Background: a wheelchair's lithium battery stands on top of the frame, where rain and knocks reach it, and is lifted off by hand. This part encloses it from above.

Requirements, measured from the centre of the base plate's top face:

- Base plate: 86 x 172 mm, with a 60 mm wide tongue running 19 mm beyond each end.
- Cell pack: 75 mm wide, from -72 to 60 mm along, 68 mm high. Connector: 70 mm wide, from 63 to 81 mm along, 16 mm high. Above it, a board 56 mm wide, up to 64 mm.
- M4 thumb screws at ±16 mm across, ±96 mm along, clamp cover and base to the frame.
- An M3 countersunk screw from below at ±96 mm along, on the centre line, joins the cover to the base.
- No openings above the base, and it must not feed a fire.
- 300 a year.

Fire behaviour settles the material: PC-ABS of grade V0, which is also tough enough for knocks. A closed box with lugs at both ends is one simple moulding with a straight pull.

The shell is 86 x 172 mm at its foot and 77 mm high, with 2.2 mm walls. The sides lean in by 1 degree to leave the mould. That still leaves about 2 mm beside the cells at their top, and nearly 7 mm above them. Corners of 10 mm and a top edge of 8 mm shed knocks, and the inside follows them so that the wall stays even.

The lugs match the base's tongues and are 4.5 mm thick, just enough for a 4 mm long M3 insert melted in from below. The thumb screws pass through 4.5 mm holes on either side of it, so the battery stays closed when they are undone.

The cover meets the base plate flush with the plate's edge and without a screw along the 172 mm sides. Through a bare joint, water running down the walls could creep in to the cells, which stand on that plate. So the shell's whole rim is bedded in a 2 mm bead of neutral-cure silicone as the cover is screwed on. At the ends the bead crosses under the lugs, inside their screws. The silicone is of the alkoxy type, since oxime types can crack polycarbonate. It cures for a day before the battery is used outdoors, and a cover that has been taken off for repair needs a new bead.

The model, in CadQuery:

```python
"""Battery cover."""

import cadquery as cq

CLEAR = {3: 3.4, 4: 4.5, 5: 5.5, 6: 6.6, 8: 9, 10: 11, 12: 12.5}
DRAFT = 1
BATTERY_W = 86
BATTERY_L = 172
BATTERY_H = 77
BATTERY_WALL = 2.2
LUG_W, LUG_L, LUG_T, THUMB_X = 60, 19, 4.5, 16
THUMB_Y = BATTERY_L / 2 + 10


def window(width, length, radius):
    return cq.Sketch().rect(width, length).vertices().fillet(radius)


def drafted(sketch, height, draft=DRAFT):
    """A plan drawn from z = 0 through height, narrowing by the draft."""
    return cq.Workplane("XY").placeSketch(sketch).extrude(height, taper=draft)


def battery_shell(inset):
    plan = window(BATTERY_W - 2 * inset, BATTERY_L - 2 * inset, 10 - inset)
    return drafted(plan, BATTERY_H - inset).faces(">Z").edges().fillet(8 - inset)


def battery_cover_skin():
    lugs = drafted(window(LUG_W, BATTERY_L + 2 * LUG_L, 6), LUG_T)
    return battery_shell(0).union(lugs)


cover = (
    battery_cover_skin()
    .cut(battery_shell(BATTERY_WALL))  # the rim left at z = 0 is bedded in silicone on the base
    .copyWorkplane(cq.Workplane("XY", origin=(0, 0, LUG_T)))
    .rarray(2 * THUMB_X, 2 * THUMB_Y, 2, 2)
    .hole(CLEAR[4], LUG_T)
    .copyWorkplane(cq.Workplane("XY", origin=(0, 0, LUG_T)))
    .pushPoints([(0, THUMB_Y), (0, -THUMB_Y)])
    .hole(4, LUG_T)  # for an M3 heat-set insert
)

result = cover
```
